- Part: the left ear of a toy elephant, which should look light and translucent beside a head about 55 mm long. It does not move.
- Datum: the axis of the fixing hole, at the top of its boss, 27 mm from the toy's middle plane.
- Boss: 5 mm across at the top, with a 1.8 mm hole 7.3 mm deep for a 2.3 × 8 mm tapping screw with a 4.4 mm head.
- Around the boss is a square pocket, 13.3 mm wide with 1.65 mm corner radii. Its floor is 5.5 mm below the boss's top, and it is turned by 8°, with its top forward.
- The ear may stand up to 14 mm out from the boss's top.
- Load: 90 N backwards on the ear, 22 mm behind the screw and 9 mm above it; drops from 850 mm.
- Children handle it, so no edge may be sharp.
- 200,000 a year.

A translucent ear that is pulled and dropped calls for tinted PC, injection moulded in polished steel.

One screw alone would let the ear turn: 90 N acting 9 mm above it gives about 0.8 N m. A square collar, 12.9 mm across, therefore enters the pocket with 0.2 mm of play on each side and takes that torque. The collar is hollow, with a wall of about 1.2 mm, and clears the boss.

The ear is a dish about 39 × 45 mm with a 1.4 mm wall. It is flat for 3.6 mm round the screw, so that the head seats fully, and then curves outwards and flares to the back. With the wall under its head, the 8 mm screw still bites 6.6 mm into the boss.

A rolled bead of 1 mm radius stiffens the rim and leaves no sharp edge. Three shallow folds fan out from the screw. The dish's strength under the 90 N pull is still to be tested.

CAD program (build123d, mm):

```python
"""Left ear, built as the right one and mirrored at the end. x points forward, y to the toy's left, z up.

The origin lies on the screw's axis in the toy's middle plane, so the boss's top is at y = 27. "Depth" is the distance from that plane.
EAR_AT and EAR_RIM give x and z from the toy's own origin.
"""

import math
from functools import cache
from build123d import *

RIB_DRAFT = 0.6  # of ribs, bosses and hidden walls
PAST = 1  # the screw hole's cutter starts this far below the ear's underside
FAR = 40  # a depth beyond the ear, where cutters end
EAR_AT, EAR_DEPTH = (34, 83.4), 27  # the ear's screw, and the top of its boss
SEAT, SEAT_TURN, SEAT_DEPTH = 13, -8, 21.5  # the square seat of the ear
CLEAR_D = 2.5
EAR_RIM = [(45.3, 79), (44.7, 86.5), (42.5, 93.7), (38.6, 100.3), (32.7, 105), (26.4, 107.3), (19.5, 107.8), (12.6, 106.3), (7.9, 102.4), (6.1, 97.5),
           (6.5, 91.5), (8.1, 83.8), (10.5, 76.1), (13.2, 68.8), (17.6, 63.9), (23, 62.5), (30.3, 63.3), (37.2, 66.5), (42.7, 72.3)]
EAR_RIM_DEPTH = 30.7  # of the rim's plane, over the screw
EAR_SLOPE = (-math.tan(math.radians(9)), -math.tan(math.radians(2)))  # it flares toward the back and the bottom
EAR_WALL, EAR_BEAD, EAR_PAD = 1.4, 1, 3.6  # wall; radius of the rim's bead; radius of the flat under the screw
FLUTE_FROM, FLUTE_PITCH, FLUTES, FLUTE_DEEP = 122, 33, 3, 1.1  # folds that fan out from the screw: first angle, pitch, count, depth


def grown(face, by):
    return Face(face.outer_wire().offset_2d(by, Kind.INTERSECTION))


def drafted(face, start, end, angle=RIB_DRAFT, plane=Plane.XZ):
    """An outline, true at the depth start, drawn to the depth end; it grows by the angle on the way, or shrinks if that is negative."""
    if angle > 0:
        face, start, end = grown(face, abs(end - start) * math.tan(math.radians(angle))), end, start
    face, way = plane.offset(start) * face, plane.z_dir * (end - start)
    return Solid.extrude_taper(face if face.normal_at().dot(way) > 0 else -face, way, abs(angle)) if angle else Solid.extrude(face, way)


def post(x, z, d, start, end, angle=RIB_DRAFT, plane=Plane.XZ):
    """A boss or core pin of diameter d at the depth start."""
    at = Plane(plane.from_local_coords((x, z, start)), x_dir=plane.x_dir, z_dir=plane.z_dir * math.copysign(1, end - start))
    long = abs(end - start)
    return Solid.make_cone(d / 2, d / 2 + long * math.tan(math.radians(angle)), long, at) if angle else Solid.make_cylinder(d / 2, long, at)


def outline(corners):
    """A polygon whose corners (x, y, radius) are rounded."""
    with BuildSketch() as sketch:
        Polygon(*[c[:2] for c in corners], align=None)
        for x, y, radius in corners:
            if radius:
                fillet(sketch.vertices().sort_by_distance((x, y, 0))[0], radius)
    return sketch.face()


def oblong(w, h, radius=0):
    return outline([(x * w / 2, y * h / 2, radius) for x, y in ((-1, -1), (1, -1), (1, 1), (-1, 1))])


def between(rows, s):
    """The row at place s of a smooth curve through the rows."""
    k = min(int(s), len(rows) - 2)
    b, c, t = rows[k], rows[k + 1], s - k
    a = rows[k - 1] if k else [2 * p - q for p, q in zip(b, c)]
    d = rows[k + 2] if k + 2 < len(rows) else [2 * q - p for p, q in zip(b, c)]
    return [q + t * (r - p) / 2 + t * t * (p - 2.5 * q + 2 * r - u / 2) + t ** 3 * (1.5 * (q - r) + (u - p) / 2) for p, q, r, u in zip(a, b, c, d)]


def glide(rows, steps):
    return [between(rows, k / steps) for k in range(steps * (len(rows) - 1) + 1)]


def curve(points, closed=False):
    return Edge.make_spline(points, periodic=closed, parameters=list(range(len(points) + closed)))


def ear_seat(size):
    return Pos(EAR_AT) * Rot(0, 0, SEAT_TURN) * oblong(size, size, size / 2 - 5)


def rim_depth(x, z):
    return EAR_RIM_DEPTH + EAR_SLOPE[0] * x + EAR_SLOPE[1] * z


def ear_ring(out, back=0, inset=0, stand=None):
    """A ring of the ear: out runs from 0 at the screw's pad to 1 at the rim; with stand, a ring of the rim's bead."""
    points, floor = [], EAR_DEPTH + EAR_WALL
    for x, z in glide(EAR_RIM[-1:] + EAR_RIM + EAR_RIM[:2], 3)[3:-4]:
        ray = Vector(x - EAR_AT[0], z - EAR_AT[1])
        way, edge = ray.normalized(), ray.length - 2.2 * EAR_BEAD
        if stand is None:
            at, turn = way * (EAR_PAD + (edge - EAR_PAD) * out), (math.degrees(math.atan2(ray.Y, ray.X)) % 360 - FLUTE_FROM) / FLUTE_PITCH
            flute = FLUTE_DEEP * (math.sin(math.pi * turn) * math.sin(math.pi * out ** 1.4)) ** 2 if 0 < turn < FLUTES else 0
            depth = floor + (rim_depth(way.X * edge, way.Y * edge) - floor) * out ** 2.6 - flute - back * (EAR_WALL + 0.3 * out ** 3)
        else:
            at = ray - way * (inset * EAR_BEAD)
            depth = rim_depth(at.X, at.Y) + stand * EAR_BEAD
        points.append(Vector(at.X, -depth, at.Y))
    return Wire([curve(points, True)])


@cache
def ear_dish():
    steps = (0, 0.15, 0.3, 0.45, 0.6, 0.74, 0.86, 0.95)
    bead = [ear_ring(1, 0, *at) for at in ((1.9, 0.35), (1.1, 0.95), (0.3, 0.7), (0, 0), (0.35, -0.7), (1.3, -1.3))]
    return Solid.make_loft([ear_ring(out) for out in steps] + bead + [ear_ring(out, 1) for out in steps[::-1]])


def ear_collar():
    seat = Pos(-EAR_AT[0], -EAR_AT[1])
    return drafted(seat * ear_seat(SEAT - 0.1), SEAT_DEPTH + 0.1, EAR_DEPTH + 1.15) - drafted(seat * ear_seat(SEAT - 2.4), SEAT_DEPTH, FAR, -RIB_DRAFT)


def ear_hole():
    return post(0, 0, CLEAR_D, EAR_DEPTH - PAST, FAR, 0)


@cache
def ear_blank():
    with BuildPart() as blank:
        add([ear_dish(), ear_collar()])
    return blank.part


def make_right_ear():
    with BuildPart() as ear:
        add(ear_blank())
        add(ear_hole(), mode=Mode.SUBTRACT)
    return ear.part


piece = make_right_ear()

with BuildPart() as part:
    add(piece)
    mirror(about=Plane.XZ, mode=Mode.REPLACE)

result = part.part
```
